Upright links join a press brake's ram to the torsion shaft that keeps it level. This part stands on a shelf behind the ram and holds a link's lower pin. The datum is its seat, straight under the pin.

- The seat is a steel shim, 40 mm wide and 120 mm long fore and aft, on a 20 mm shelf. Shim and shelf have holes for M16 screws from below, 43 mm in front of and behind the datum.
- The pin's axis lies across the seat, 63 mm above it.
- The pin turns in a bronze bush, 42 mm outside and 40 mm long, which is pressed into this part.
- The link's fork is 41.8 mm wide inside, and its floor is 72 mm above the pin's axis.
- The link pulls or pushes with up to 10 kN and swings about 1 degree.
- Dust and scale reach it.
- 400 a year.

The lug has to fit inside a fork and still give two M16 screws enough thread. I mill it from C45 flat bar, 40 mm thick, which leaves 0.9 mm on each side in the fork and carries the bush over its full length.

The foot is 120 mm long, like the shim. Above it the sides lean in at 55 degrees to a round eye of 38 mm radius, which stays 34 mm clear of the fork's floor. Round the 42 mm bore 17 mm of steel remain: 10,000 / (2 x 17 x 40) = 7 N/mm².

The threads are 29 mm deep and enter from below on either side of the bore, so the screws stay out of the link's way. Each takes about 5 kN. Being screwed on, the lug can be lifted to change the shim, which a welded one couldn't. It is blackened.

The part in CadQuery (millimetres):

```python
"""Lug. Origin on its shim."""

import math
import cadquery as cq

STROKE = 120
OPEN_HEIGHT = 380
RAM_RISE = 90
TABLE_TOP = 855
RAM_Z = TABLE_TOP + OPEN_HEIGHT - RAM_RISE
RIB_Z = 90
RIB_T = 20
TORSION_Z = 1640
LEVER_T = 40
EYE_R = 38
LINK_L = 290
PIN_BUSH_D = 42
LUG_BOLT = 43
LUG_HALF = 60
LUG_SLOPE = 55
LEVER_DROP = RAM_RISE - STROKE / 2  # the levers lie level at half stroke
LINK_TOP = TORSION_Z - LEVER_DROP
LUG_SHIM_T = 2  # chosen at each side to level the ram
LUG_H = LINK_TOP - LINK_L - (RAM_Z + RIB_Z + RIB_T + LUG_SHIM_T)
PITCH = {16: 2}
CORE = {16: 14}  # tap drills


def both(half):
    return (-half, half)


def tap(body, points, d, depth):
    """Blind tapped holes; the core hole runs two pitches on."""
    core = cq.Workplane("XY").pushPoints(points).circle(CORE[d] / 2).extrude(depth + 2 * PITCH[d])
    thread = cq.Workplane("XY").pushPoints(points).circle(d / 2).extrude(depth)
    return body.cut(core).cut(thread)


slope = math.radians(LUG_SLOPE)
apex = LUG_H + EYE_R / math.cos(slope)
shoulder = apex - LUG_HALF * math.tan(slope)
shoulder_r = 10
turn = math.pi / 2 - slope  # from the upright side to the slope

# shoulder arc: centre, middle and upper end
cy, cz = LUG_HALF - shoulder_r, shoulder - shoulder_r * math.tan(turn / 2)
my, mz = cy + shoulder_r * math.cos(turn / 2), cz + shoulder_r * math.sin(turn / 2)
sy, sz = cy + shoulder_r * math.cos(turn), cz + shoulder_r * math.sin(turn)
# where the slope meets the eye
ey, ez = EYE_R * math.cos(turn), LUG_H + EYE_R * math.sin(turn)

part = (
    cq.Workplane("YZ")
    .moveTo(LUG_HALF, 0)
    .lineTo(LUG_HALF, cz)
    .threePointArc((my, mz), (sy, sz))
    .lineTo(ey, ez)
    .threePointArc((0, LUG_H + EYE_R), (-ey, ez))
    .lineTo(-sy, sz)
    .threePointArc((-my, mz), (-LUG_HALF, cz))
    .lineTo(-LUG_HALF, 0)
    .close()
    .extrude(LEVER_T / 2, both=True)
)

pin_bore = cq.Workplane("YZ").center(0, LUG_H).circle(PIN_BUSH_D / 2).extrude(LEVER_T, both=True)
part = part.cut(pin_bore)
part = tap(part, [(0, y) for y in both(LUG_BOLT)], 16, 29)

result = part
```
